One per robot, 2,000 a year: the upper floor of a small frog robot's trunk. Datum: its centre on the top face, x to the robot's left, y rearward.

Below it stand four M3 posts at x = ±27.5, y = ±30.5. A cell holder, 41 wide and 77 long, lies flat against the underside, on M3 screws at x = ±9.7, y = 0. With cells it weighs about 105 g.

Above it, a 57 x 54 mm circuit board stands on M3 posts at (−25.5, −24), (−25.5, 24), (25.5, −19) and (25.5, 9). The face is a 3 mm plate (2.85 to 3.15) standing across the front, its back at y = −33.5. It has two tabs, 10 wide and 2.7 long, at x = ±14, and a captive M3 nut at x = 0 for a countersunk screw from below, with a 6.72 mm head. The holder covers that screw.

The leads pass round the outside. The trunk may be 150 mm wide and 120 deep.

The loads are about a newton, so the hole pattern decides this part. I cut a disc of 92 mm from 3 mm extruded acrylic by laser. The lower posts' holes lie 41 mm from the centre and keep 3.3 mm of rim. Their screws go in from above, and the heads just clear the circuit board's edge, so the deck can be fitted with the board already on it.

The face's tabs enter slots of 10.25 x 3.25 mm, which take the thickest sheet. Its screw is the one awkward place, because the holder lies flat over it. So that hole is drilled and countersunk from below after cutting, to 7 mm, and the head sits 0.14 mm under the surface.

Ten plain 3.2 mm holes serve the posts, the board and the holder. A spare keyhole on each side ends 3 mm from the rim.

The model, in build123d:

```python
"""Upper deck. Its underside lies at z = 0, so the brief's datum, on the top face, is at z = 3."""

from build123d import *

RIGHT, LEFT = -1, 1
SIDES = (RIGHT, LEFT)
T = 3
PLAY = 0.25  # of a tab in its slot
M3_HOLE = 3.2
INNER_R = 0.25
SINK_D = 7
HIP_X = 27.5
DECK_D = 92
POST_Y = 30.5
POSTS = [(s * HIP_X, y) for s in SIDES for y in (-POST_Y, POST_Y)]
KEYHOLE_X, KEYHOLE_D, KEYHOLE_W, KEYHOLE_END = 26, 9, 3.5, 43
FACE_BACK = -33.5
FACE_TAB_X = 14
FACE_TAB = 10
BOARD_SCREWS = [(-25.5, -24), (-25.5, 24), (25.5, -19), (25.5, 9)]
CELL_X = 9.7

with BuildPart() as deck:
    with BuildSketch():
        Circle(DECK_D / 2)
        with Locations(*POSTS, *BOARD_SCREWS, (-CELL_X, 0), (CELL_X, 0)):
            Circle(M3_HOLE / 2, mode=Mode.SUBTRACT)
        with Locations((0, FACE_BACK - T / 2)), GridLocations(2 * FACE_TAB_X, 0, 2, 1):
            RectangleRounded(FACE_TAB + PLAY, T + PLAY, INNER_R, mode=Mode.SUBTRACT)
        # a spare keyhole on each side; the leads pass round the deck's edge
        with GridLocations(2 * KEYHOLE_X, 0, 2, 1):
            Circle(KEYHOLE_D / 2, mode=Mode.SUBTRACT)
        with GridLocations(KEYHOLE_X + KEYHOLE_END, 0, 2, 1):
            SlotOverall(KEYHOLE_END - KEYHOLE_X, KEYHOLE_W, mode=Mode.SUBTRACT)
    extrude(amount=T)
    with Locations(Location((0, FACE_BACK - T / 2, 0), (180, 0, 0))):  # the face's screw lies just under the surface, above the holder
        CounterSinkHole(M3_HOLE / 2, SINK_D / 2, counter_sink_angle=90)

result = deck.part
```
